- A height-adjustable deck hangs on two of these cross pins. An acetal bar slides lengthwise under the deck, and its sloping slots lift the pins.
- Datum: the inner face of the rear side plate. The front side plate's inner face is 84 mm away. Both plates are 4 mm aluminium and can be bored to suit.
- The bar is 12 mm thick and runs midway between the plates. Its slots are 8.1 mm wide and slope at 30 degrees.
- Worst load on one pin: 60 N downwards, about 70 N square to the slot.
- Fixed walls stand 1 mm outside each side plate.
- The pin goes in from the front once deck and bar are in place, before the front wall is fitted, and must come out again for service.
- Drips of 70% ethanol. 160 a year.

With walls 1 mm away on both sides, nothing can stand out of the side plates, so the pin must locate itself from within. I turn it from 303 stainless, which slides on acetal and needs no coating against ethanol.

The body is 7.97 mm, an easy fit in the 8.1 mm slot. The rear end steps down to 5.97 mm for 4 mm, so the shoulder stops against the rear plate, which is bored 6. The front plate is bored 8 and lets the whole pin through. A groove of 6 mm diameter, 0.75 mm wide, lies just inside the front plate and takes a clip that keeps the pin from coming forward. At 92 mm long, both ends finish flush.

As a beam over 88 mm, 70 N gives 70 x 88 / 4 = 1540 N mm, or 31 MPa in the body.

CAD program (CadQuery, mm):

```python
"""Follower pin. Its rear end is at z = 0, the rear plate's inner face at z = 4, and z points to the front."""

import cadquery as cq

FOLLOWER_D = 8
FOLLOWER_TIP = 6
CHEEK_T = 4
CHEEK_Y = 42


def turned(*steps, start=0, edge=0.4):
    """A round piece along z from its steps (diameter, length), both ends chamfered."""
    piece = cq.Workplane("XY")
    for d, length in steps:
        piece = (
            piece.copyWorkplane(cq.Workplane("XY", origin=(0, 0, start)))
            .circle(d / 2)
            .extrude(length)
        )
        start += length
    if edge:
        piece = piece.faces("<Z or >Z").edges().chamfer(edge)
    return piece


result = turned(
    (FOLLOWER_TIP - 0.03, CHEEK_T),
    (FOLLOWER_D - 0.03, 2 * CHEEK_Y - 0.75),
    (6, 0.75),
    (FOLLOWER_D - 0.03, CHEEK_T),
)
```
